The outermost phase of a 630 A busway elbow runs unbroken from one joint to the other, round a right angle. With the crossing of the legs' centre lines as datum, it lies 9 mm outside the centre line until 230 mm along each leg. From 255 mm it must lie 24 mm outside, and it ends at 315 mm in a joint that takes a 50 x 5 mm tip. The next conductor is nested inside it at 6 mm pitch and turns on a 20 mm centre-line radius. Thin film is wound on all but the last 40 mm. It may lose 24 W at full current and must stand 20 kA for one second. We make 2,000 a year.

One strip of 50 x 5 mm flat copper, the joint's own section, avoids any contact inside the housing. It is about 648 mm long with 247 mm² of section, so hot it has 0.058 milliohm and loses 23 W. Aluminium would lose about 38 W.

It is bent across its 5 mm thickness. The corner's radius is 26 mm, the neighbour's 20 plus the 6 mm pitch, so the two stay parallel round the turn. The 15 mm step outward is made at 45° between 235 and 250 mm. Its bends have an 8 mm centre-line radius, or 5.5 mm inside, just over one thickness, and they leave the bar straight by 230 and 255 mm.

The long edges are rounded to 2 mm because film wound over a sharp edge would be cut. Both faces of each tip are chamfered 1.5 mm to lead into the joint, and the bar is tinned for its contacts.

CAD program (FreeCAD, mm):

```python
"""Bar L1."""

from math import radians, sin, tan

import FreeCAD as App
import Part
from FreeCAD import Vector

LEG = 225  # corner to the housing's end wall
POLES = ["L1", "L2", "L3", "N"]  # from the outside of the turn inward
BAR_W, BAR_T, BAR_EDGE_R = 50, 5, 2
BAR_BEND_R = 8  # on the centre line, for the offsets and the neutral's corner
SLEEVE_T = 0.5  # four layers of film
PACK_PITCH = BAR_T + 2 * SLEEVE_T
TIP_PITCH = 16
TIP_END = LEG + 90
CHAMFER = 1.5  # on both faces, to lead the tips into the joint pack
FAN_START, FAN_ANGLE = LEG + 10, 45  # offset of the outermost bars
FAN_END = FAN_START + (len(POLES) - 1) / 2 * (TIP_PITCH - PACK_PITCH) / tan(radians(FAN_ANGLE))


def mitre(hand=1):
    """The plane of the elbow's diagonal, facing a leg that runs along +x."""
    return Vector(0, 0, 0), Vector(1, -hand, 0)


def bar_corners(pole, end=TIP_END):
    """Centre line of a conductor: tip, offset, corner, offset, tip."""
    lane = POLES.index(pole) - (len(POLES) - 1) / 2
    packed, spread = lane * PACK_PITCH, lane * TIP_PITCH
    leg = [(end, spread), (FAN_END, spread), (FAN_START, packed)]
    return leg + [(packed, packed)] + [(y, x) for x, y in reversed(leg)]


def bar_radii(pole):
    """At each of its five bends."""
    corner = BAR_BEND_R + POLES[::-1].index(pole) * PACK_PITCH
    return [BAR_BEND_R, BAR_BEND_R, corner, BAR_BEND_R, BAR_BEND_R]


def rounded_wire(points, radii):
    """Lines through the points, with an arc at each point between the ends."""
    edges = []
    start = points[0]
    for before, corner, after, r in zip(points, points[1:], points[2:], radii):
        u = (before - corner).normalize()
        v = (after - corner).normalize()
        half = u.getAngle(v) / 2
        arc_start = corner + u * (r / tan(half))
        arc_mid = corner + (u + v).normalize() * (r / sin(half) - r)
        arc_end = corner + v * (r / tan(half))
        edges.append(Part.LineSegment(start, arc_start).toShape())
        edges.append(Part.Arc(arc_start, arc_mid, arc_end).toShape())
        start = arc_end
    # a closed outline may end where its last arc does
    if start.distanceToPoint(points[-1]) > 1e-6:
        edges.append(Part.LineSegment(start, points[-1]).toShape())
    return Part.Wire(edges)


pole = "L1"

corners = bar_corners(pole)
path = rounded_wire([Vector(x, y, 0) for x, y in corners], bar_radii(pole))

tip_x, tip_y = corners[0]
t, w = BAR_T / 2, BAR_W / 2
outline = [(-t + BAR_EDGE_R, w), (t, w), (t, -w), (-t, -w), (-t, w), (-t + BAR_EDGE_R, w)]
section = rounded_wire([Vector(tip_x, tip_y + y, z) for y, z in outline], [BAR_EDGE_R] * 4)
bar = path.makePipeShell([section], True, False)

cutters = []
for y in (tip_y - t, tip_y + t):
    diamond = Part.makePolygon([
        Vector(tip_x + CHAMFER, y, -BAR_W),
        Vector(tip_x, y + CHAMFER, -BAR_W),
        Vector(tip_x - CHAMFER, y, -BAR_W),
        Vector(tip_x, y - CHAMFER, -BAR_W),
        Vector(tip_x + CHAMFER, y, -BAR_W),
    ])
    cutter = Part.Face(diamond).extrude(Vector(0, 0, 2 * BAR_W))
    cutters += [cutter, cutter.mirror(*mitre())]

result = bar.cut(cutters).removeSplitter()
Part.show(result)
```
